On the left of a tracked mower, one beam carries the four wheels inside a rubber track. Measured rearward from the front idler's axle, the rollers stand at 255 and 511 mm and the rear idler at 766 mm; idler axles are 110 mm and roller axles 88 mm above the floor, the wheels have radii of 78 and 56 mm and hubs 80 mm wide, all axles are 89 mm long with M12 screws in both ends, and each idler must shift 15 mm either way to tension the track. Two brackets, each 100 mm wide, join the beam's inner side to the chassis at 179 and 585 mm; the track's guide horns reach up to 53 mm and the drive sprocket down to 212 mm above the floor, one axle may carry 2.1 kN, and 200 beams are needed a year.

Every axle needs support at both ends, which suggests an inverted channel. It is folded from 5 mm S235, 100 mm wide outside and 90 mm inside, so the 89 mm axles fit between the legs. Holes and slots are laser-cut before folding.

The top web, at 156 mm, covers only the middle 572 mm. Beyond it the two legs run on alone, because the idlers are taller than the web. With an idler run fully inward, about 14 mm remain to the web's edge. The rollers pass 7 mm under the web.

The idler slots are 12.5 mm wide with 30 mm of travel. At an idler's outer position, 2.1 kN acts 112 mm from the web. Two legs of 5 × 68 mm carry that at about 31 MPa. The lower edge stays at 68 mm or higher, at least 15 mm above the guide horns.

The model, in CadQuery:

```python
"""Left track beam. y runs rearward, with the front idler's axle at -289; z = 0 is the floor."""

import cadquery as cq

CLEAR = {3: 3.4, 4: 4.5, 5: 5.5, 6: 6.6, 8: 9, 10: 11, 12: 13.5}  # medium clearance holes
CARCASS = 14
LUG_H = 18
WHEEL_R = 78
ROLLER_R = 56
AXLE_Z, ROLLER_Z = (r + CARCASS + LUG_H for r in (WHEEL_R, ROLLER_R))
WHEEL_Y = (-289, -34, 222, 477)  # axles from front to rear, with the idlers in mid slot
BEAM_W, BEAM_T, BEAM_Z, BEAM_TOP, BEAM_NOSE_R, BEAM_OPEN, AXLE_SLOT = 100, 5, 68, 156, 34, 97, 30


def make_track_beam():
    first, last = WHEEL_Y[0] - AXLE_SLOT / 2, WHEEL_Y[3] + AXLE_SLOT / 2
    length = last - first + 2 * BEAM_NOSE_R
    middle = (first + last) / 2

    def bar(width, top, r):
        """A bar along the beam with its two upper edges rounded."""
        return (
            cq.Workplane("XY", origin=(0, middle, BEAM_Z))
            .box(width, length, top - BEAM_Z, centered=(True, True, False))
            .edges("|Y and >Z")
            .fillet(r)
        )

    channel = bar(BEAM_W, BEAM_TOP, 2 * BEAM_T).cut(bar(BEAM_W - 2 * BEAM_T, BEAM_TOP - BEAM_T, BEAM_T))
    side = (
        cq.Workplane("YZ", origin=(0, middle, AXLE_Z))
        .slot2D(length, 2 * BEAM_NOSE_R)
        .extrude(BEAM_W, both=True)
        .union(
            cq.Workplane("YZ", origin=(0, middle, AXLE_Z))
            .rect(WHEEL_Y[3] - WHEEL_Y[0] - 2 * BEAM_OPEN, BEAM_TOP)
            .extrude(BEAM_W, both=True)
        )
    )
    d = CLEAR[12] - 1
    axle_slots = (
        cq.Workplane("YZ")
        .pushPoints([(WHEEL_Y[0], AXLE_Z), (WHEEL_Y[3], AXLE_Z)])
        .slot2D(AXLE_SLOT + d, d)
        .extrude(BEAM_W, both=True)
    )
    roller_holes = (
        cq.Workplane("YZ")
        .pushPoints([(y, ROLLER_Z) for y in WHEEL_Y[1:3]])
        .circle(d / 2)
        .extrude(BEAM_W, both=True)
    )
    return channel.intersect(side).cut(axle_slots).cut(roller_holes)


result = make_track_beam()
```
